This is one upright wall of a four-sided cage round an aircraft's lifting fan. A steering servo sits across one of its edges.

- Datum: the middle of the wall. X runs along its width, Y is up.
- Two rings close the cage, their facing sides 90 mm apart. Each is 3.2 mm thick, with three slots of 12.7 x 3.4 mm at X = -26, 0 and 26 mm.
- The servo's body passes through the wall's plane from X = -25 mm outward, between Y = -7 and +35 mm. Its lead leaves downward and needs some room.
- The wall helps to carry the fan's 39 N from ring to ring, about 10 N as its share.
- It must set the rings' spacing.
- Four a year, as light as is sensible.

A flat sheet does this job, so the wall is laser-cut from 3.2 mm light plywood, 72 mm wide and 90 mm high between the rings. Three tabs of 12.5 x 3.2 mm at each end enter the rings' slots, and the shoulders beside them set the spacing.

The servo needs the left edge. A notch takes away everything beyond X = -22 mm from Y = -22 to +38 mm. That leaves 3 mm beside the servo's nearest corner, 3 mm above it and 15 mm below it for the lead. Strips 7 mm high above the notch and 23 mm below it keep the outer tabs, so the wall still stands on all six. The notch's corners have a 1.5 mm radius, since a sharp corner in thin plywood starts a crack.

The right edge is drawn in by 5.5 mm at mid-height, and has two 3.4 mm holes beside it. Nothing is bolted to this wall: the holes come with the outline that it shares with the cage's other walls.

The part in CadQuery (millimetres):

```python
"""Servo wall."""

import cadquery as cq

LOW_Z, HIGH_Z = 45, 133
LEVEL = (HIGH_Z - LOW_Z) / 2
CLEAR_D = 3.4
LUG_BOLT = 10
PLY = 3.2
WALL_W = 72
WALL_WAIST = 61
WALL_H = 90
WALL_FOOT = 15
TAB_W, TAB_PITCH = 12.5, 26
CLAMP_SPAN = 56
SERVO_NOTCH = (22, -22, 38)  # its edge from the wall's middle, its bottom and top


def both(size):
    return -size / 2, size / 2


def wall_outline(waisted_sides):
    """A tabbed wall, with a waist and two holes on each of these sides (-1 left, 1 right)."""
    shoulder = WALL_H / 2 - WALL_FOOT
    wall = (
        cq.Workplane("XY")
        .box(WALL_W, WALL_H, PLY, centered=(True, True, False))
        .rarray(TAB_PITCH, WALL_H + PLY, 3, 2)
        .rect(TAB_W, PLY)
        .extrude(PLY)
    )
    for side in waisted_sides:
        waist = (
            cq.Workplane("XY")
            .moveTo(side * WALL_W / 2, -shoulder)
            .threePointArc((side * WALL_WAIST / 2, 0), (side * WALL_W / 2, shoulder))
            .close()
            .extrude(PLY)
        )
        holes = (
            cq.Workplane("XY")
            .pushPoints([(side * CLAMP_SPAN / 2, y) for y in both(2 * (LEVEL - LUG_BOLT))])
            .circle(CLEAR_D / 2)
            .extrude(PLY)
        )
        wall = wall.cut(waist).cut(holes)
    return wall


edge, bottom, top = SERVO_NOTCH
notch = (
    cq.Workplane("XY")
    .box(WALL_W, top - bottom, PLY, centered=False)
    .edges("|Z")
    .fillet(1.5)
    .translate((-edge - WALL_W, bottom, 0))
)

result = wall_outline((1,)).cut(notch)
```
